This plate closes the frame of a robot's base, carries its lidar and seats the four cups on which the upper half (about 35 kg full) stands; 200 a year are needed. From the robot's centre, x right and y forward, pillars for M8 screws stand below at (±95, ±150), and each cup above has an 11.7 mm pilot, 2.5 mm long; the lidar, 76 mm across, sits at (0, 150) on four M3 screws 22 mm off its centre lines, with its lead in the middle. A connector at (-152, -112) needs a 20 x 46 mm way for leads and M4 threads 32 mm before and behind, a 25 mm drain pipe passes at (124, -100) in a grommet for a 31 mm hole, a cover needs M3 threads at (±135, ±135), and the electronics below, 150 mm wide from y = 118 to -210, must lift out upward.

The electronics decide the outline. I make the plate a U, 300 x 390 mm, with a gap 160 mm wide that starts at y = 120 and stays open to the rear. The boards pass with 5 mm on each side, and the computer can overhang the plate's rear edge. The lidar reaches back to y = 112, which is 6 mm over the front board, so that board doesn't come straight up: it is raised clear of the one behind it, drawn back 10 mm under the lidar and then lifted out.

The legs beside the gap are 70 mm wide and hold the two rear cup seats; the front two lie ahead of the gap. Each cup stands straight over its pillar, so the weight of the upper half goes down the pillars and does not bend the plate. That allows 3 mm steel, which still gives four turns of M4 thread.

The cup holes are 12 mm. Powder coating takes about 0.14 mm of that and leaves the 11.7 mm pilots free. A rounded ear, 42 x 84 mm, reaches out under the connector.

Everything is flat, so laser cutting and tapping in a jig are enough. The threads are masked for coating.

The part in OpenSCAD (millimetres):

```openscad
// Waist plate. Open over both boards and the computer, which lift out through it.

$fn = 96;

PLATE_T = 3;
PILLAR_X = 95;
PILLAR_Y = 150;
PILOT_HOLE = 12;
WAIST_PLATE = [300, 390];
WAIST_WINDOW_W = 160;
WAIST_WINDOW_Y = 120;
LINER_SCREW_X = 135;
LINER_SCREW_Y = 135;
LINK_AT = [-152, -112];
LINK = [26, 52];
LINK_EAR = [76, 2];
LINK_SCREW_Y = 32;
LINK_NOSE = [20, 46, 8];
DRAIN_WAY = [124, -100];
CLEAR_3 = 3.4;  // M3 clearance hole
LIDAR_Y = 150;
LIDAR_SCREW = 22;
GROMMET_HOLE = 31;
SIDES = [-1, 1];
EPS = 0.01;

function corners(x, y, centre = [0, 0]) =
    [for (sx = SIDES, sy = SIDES) centre + [sx * x, sy * y]];

PILLARS = corners(PILLAR_X, PILLAR_Y);
LIDAR_SCREWS = corners(LIDAR_SCREW, LIDAR_SCREW, [0, LIDAR_Y]);
LINER_SCREWS = corners(LINER_SCREW_X, LINER_SCREW_Y);
LINK_SCREWS = [for (s = SIDES) LINK_AT + [0, s * LINK_SCREW_Y]];

module rounded_rect(size, r) {
    offset(r = r)
        square([size[0] - 2 * r, size[1] - 2 * r], center = true);
}

// Round holes, drilled through the plate.
module holes(points, d) {
    for (p = points)
        translate([p[0], p[1], -EPS])
            cylinder(d = d, h = PLATE_T + 2 * EPS);
}

// The plate with its window, open at the back and rounded at the mouth.
module frame() {
    offset(r = 5) offset(delta = -5)
        difference() {
            rounded_rect(WAIST_PLATE, 25);
            translate([0, WAIST_WINDOW_Y - WAIST_PLATE[1] / 2])
                rounded_rect([WAIST_WINDOW_W, WAIST_PLATE[1]], 5);
        }
}

module outline() {
    difference() {
        union() {
            frame();
            translate(LINK_AT)
                rounded_rect([LINK[0] + 16, LINK_EAR[0] + 8], 8);
        }
        translate(LINK_AT)
            rounded_rect([LINK_NOSE[0], LINK_NOSE[1]], 2);
    }
}

difference() {
    linear_extrude(height = PLATE_T) outline();
    holes(PILLARS, PILOT_HOLE);
    holes([DRAIN_WAY], GROMMET_HOLE);
    holes([[0, LIDAR_Y]], 16);
    holes(LIDAR_SCREWS, CLEAR_3);
    holes(LINER_SCREWS, 3);  // tapped
    holes(LINK_SCREWS, 4);  // tapped
}
```
